Each side of a robot's forearm has an open belt drive that needs covering against spatter, dust, splashes and knocks (IP54). One design should fit both sides.

Datum is the forearm's flat side face and the wrist axis; x runs forward. The face is a bar about 139 high that ends 333 behind the axis, with square rear corners, and a round head of radius 73 in front. A 1 mm gasket lies on it. M4 threads are at x = -306, -211, -117 and -50, each 61 above and below the middle, and at 64.5 from the axis, 45° up and down in front.

Inside, pulleys of radius 21 stand at x = 0 and x = -190 and rise up to 28 above the face. On the other side the rear one is at x = -275 and rises 16. Screw heads round the rear motor rise 10, up to 46 from the middle.

The forearm is far out on the arm, so keep it light. 600 a year.

Spatter and knocks rule out thin plastic, and a deep shape with screw bosses suits a casting. At 600 a year I cast it in sand, in A356 for its weight. It is poured rim up round a hanging core; then the rim is faced and the holes are drilled.

The cover is 33 high with a 4 mm roof. On its gasket, the inside of the roof is 30 above the forearm, 2 clear of the highest pulley. The sides slope inward, which gives ample draft, and still pass outside the screw heads.

The rim follows the forearm's outline, except that its own rear corners are rounded, and is about 6 wide. At each of the ten screws a boss, 13 across at its foot, widens it. The screws are sunk until only 7 mm of metal lies under their heads, so one M4 x 16 serves everywhere, although the roof slopes.

The outline is the same above and below the middle, so a half turn about x fits the cover to the other side.

The part in build123d (millimetres):

```python
"""Belt cover. y = 0 is its rim, which the gasket holds 1 off the forearm's side face."""

import math
from typing import NamedTuple
from build123d import *

DRAFT = 1.2
STOCK = 3
SPOT_FACE = 2
GASKET = 1
PITCH = {3: 0.5, 4: 0.7, 5: 0.8, 6: 1, 8: 1.25, 10: 1.5, 12: 1.75, 16: 2, 20: 1.5, 32: 1.5}
TAP_DRILL = {3: 2.5, 4: 3.3, 5: 4.2, 6: 5, 8: 6.8, 10: 8.5, 12: 10.2, 16: 14, 20: 18.5, 32: 30.5}
CLEARANCE = {3: 3.4, 4: 4.5, 5: 5.5, 6: 6.6, 8: 9, 10: 11, 12: 13.5, 16: 18}
COUNTERBORE = {3: 6.5, 4: 8, 5: 10, 6: 11, 8: 15, 10: 18, 16: 34}
DRILL_POINT = math.tan(math.radians(31)) / 2  # of a 118 degree drill, in diameters
FORE_X = -333
FORE_H = 70.5
HEAD_R = 74
FORE_Y = 60
BELT_COVER_Y = 94
BELT_COVER_WALL = 4
BELT_COVER_RIM = 7
BELT_COVER_SLOPE = 21
WAYS = {"+X": (1, 0, 0), "-X": (-1, 0, 0), "+Y": (0, 1, 0), "-Y": (0, -1, 0), "+Z": (0, 0, 1), "-Z": (0, 0, -1)}


def face(way, x=0, y=0, z=0):
    """The plane through a point that looks along an axis."""
    return Plane((x, y, z), x_dir=(0, 1, 0) if way[1] == "X" else (1, 0, 0), z_dir=WAYS[way])


def polar(r, angle):
    return r * math.cos(math.radians(angle)), r * math.sin(math.radians(angle))


def outline(points):
    """A face from corners (u, v) or (u, v, radius)."""
    shape = Face(Wire.make_polygon([(p[0], p[1], 0) for p in points]))
    for u, v, radius in (p for p in points if len(p) > 2 and p[2]):
        shape = shape.fillet_2d(radius, [min(shape.vertices(), key=lambda c: math.hypot(c.X - u, c.Y - v))])
    return shape if shape.normal_at().Z > 0 else -shape


def oblong(w, h, r=0, u=0, v=0):
    return outline([(u + a * w / 2, v + b * h / 2, r) for a, b in ((-1, -1), (1, -1), (1, 1), (-1, 1))])


def turned(profile, plane=Plane.XY):
    """A profile of (radius, height) revolved about the plane's normal."""
    return plane.location * Solid.revolve(Plane.XZ * outline(profile), 360, Axis.Z)


def prism(shape, start, end, plane=Plane.XY):
    return plane.location * Solid.extrude(Pos(0, 0, start) * shape, (0, 0, end - start))


def lean(height):
    """What the draft takes over a height."""
    return height * math.tan(math.radians(DRAFT))


class Holes(NamedTuple):
    """Holes at spots of a plane. kind: drill, flat (flat-bottomed), ream or tap. They are open to `above` over the plane."""
    plane: Plane
    spots: list
    d: float
    depth: float
    kind: str = "drill"
    through: bool = False
    above: float = 0

    @property
    def drill(self):
        """Size and full depth of the drill that goes first."""
        if self.kind == "tap":
            return TAP_DRILL[self.d], self.depth + (0.5 if self.through else 2 * PITCH[self.d])
        if self.kind == "ream":
            return (round(self.d) - 0.25, self.depth + 0.5) if self.d > 13 else (round(self.d - 0.2, 1), self.depth + (0.5 if self.through else 1))
        return self.d, self.depth + 0.5 * self.through

    def solids(self):
        first, deep = self.drill
        bottom = [(self.d / 2, -deep), (0, -deep)]
        if not self.through and self.kind != "flat":
            bottom = [(self.d / 2, -self.depth), (first / 2, -self.depth)] * (first < self.d) + [(first / 2, -deep), (0, -deep - first * DRILL_POINT)]
        hole = turned([(0, self.above), (self.d / 2, self.above), *bottom])
        return [self.plane.location * Pos(*spot) * hole for spot in self.spots]


class Facing(NamedTuple):
    """A pad that is milled flat, down to the plane."""
    plane: Plane
    length: float
    width: float
    stock: float = STOCK

    def solids(self):
        return [prism(oblong(self.length, self.width), 0, self.stock + 1, self.plane)]


class Screws(NamedTuple):
    """A set of screws: the plane under their heads, and the grip from there to where the thread starts."""
    plane: Plane
    spots: list
    m: int
    length: float
    grip: float
    standard: str = "ISO4762"

    def clear(self, above=0, depth=None):
        return Holes(self.plane, self.spots, CLEARANCE[self.m], depth or self.grip, through=True, above=above)

    def sunk(self, depth):
        return Holes(self.plane.offset(depth), self.spots, COUNTERBORE[self.m], depth, "flat")

    def seat(self, washer):
        """A spot face for washers under the heads."""
        return Holes(self.plane.offset(SPOT_FACE - washer[2]), self.spots, washer[1] + 1, SPOT_FACE, "flat")

    def tapped(self, through=0):
        """Blind, or through a wall of that thickness."""
        return Holes(self.plane.offset(-self.grip), self.spots, self.m, through or math.ceil(self.length - self.grip + 1.5 * PITCH[self.m]), "tap", bool(through))

    def flat(self, plane=None):
        """The same set about the origin, for a piece that is built there."""
        return self._replace(plane=plane or Plane.XY.offset(self.grip))

    def places(self, link):
        return [link * self.plane.location * Pos(*spot) for spot in self.spots]


def machine(*features):
    for feature in features:
        add(feature.solids(), mode=Mode.SUBTRACT)


def forearm_outline(inset=0, rear=FORE_X):
    with BuildSketch() as sketch:
        add(outline([(rear + inset, inset - FORE_H, max(22 - inset, 3)), (0, inset - FORE_H), (0, FORE_H - inset), (rear + inset, FORE_H - inset, max(22 - inset, 3))]))
        Circle(HEAD_R - inset)
    shape = sketch.sketch.face()
    return shape if shape.normal_at().Z > 0 else -shape


def forearm_slice(inset, y, rear=FORE_X):
    return (Plane.XZ.offset(-y) * forearm_outline(inset, rear)).outer_wire()


BELT_COVER_H = BELT_COVER_Y - FORE_Y - GASKET


def belt_cover_outside():
    """Lies on y = 0 and rises toward +y."""
    edge = lean(FORE_Y)
    return Solid.make_loft([forearm_slice(edge, -STOCK), forearm_slice(edge + 0.3, 7), forearm_slice(BELT_COVER_SLOPE, BELT_COVER_H - 3), forearm_slice(BELT_COVER_SLOPE + 6, BELT_COVER_H)], ruled=True)


def belt_cover_core():
    """It leaves a boss at each screw"""
    with BuildPart() as part:
        add(Solid.make_loft([forearm_slice(BELT_COVER_RIM, -STOCK), forearm_slice(BELT_COVER_RIM + 0.3, 7), forearm_slice(BELT_COVER_SLOPE + 4.5, BELT_COVER_H - BELT_COVER_WALL)], ruled=True))
        fillet(part.faces().sort_by(Axis.Y)[-1].edges(), 2)
        for x, z in COVER_SPOTS:
            add(turned([(0, -STOCK), (6.5, -STOCK), (7.5, BELT_COVER_H), (0, BELT_COVER_H)], face("+Y", x, 0, z)), mode=Mode.SUBTRACT)
    return part.part


COVER_SPOTS = [*((x, side * (FORE_H - 9.5)) for x in (-306, -211, -117, -50) for side in (-1, 1)), *(polar(HEAD_R - 9.5, angle) for angle in (-45, 45))]
COVER_SCREWS = Screws(face("+Y", y=FORE_Y + GASKET + 7), COVER_SPOTS, 4, 16, 7 + GASKET)


def moved(feature, by):
    """A feature in another frame."""
    return feature._replace(plane=Plane(by * feature.plane.location))


SIDE_FACE = Facing(face("+Y", (FORE_X + HEAD_R) / 2, FORE_Y), HEAD_R - FORE_X + 10, 2 * HEAD_R + 10)
COVER_OWN = moved(COVER_SCREWS, Pos(0, -FORE_Y - GASKET, 0))
COVER_CUTS = {
    "rim": Facing(face("-Y", (FORE_X + HEAD_R) / 2), SIDE_FACE.length, SIDE_FACE.width),
    "screw seats": COVER_OWN.sunk(BELT_COVER_H - 7),
    "screw holes": COVER_OWN.clear(depth=7),
}

with BuildPart() as part:
    add(belt_cover_outside())
    add(belt_cover_core(), mode=Mode.SUBTRACT)
    machine(*COVER_CUTS.values())

result = part.part
```
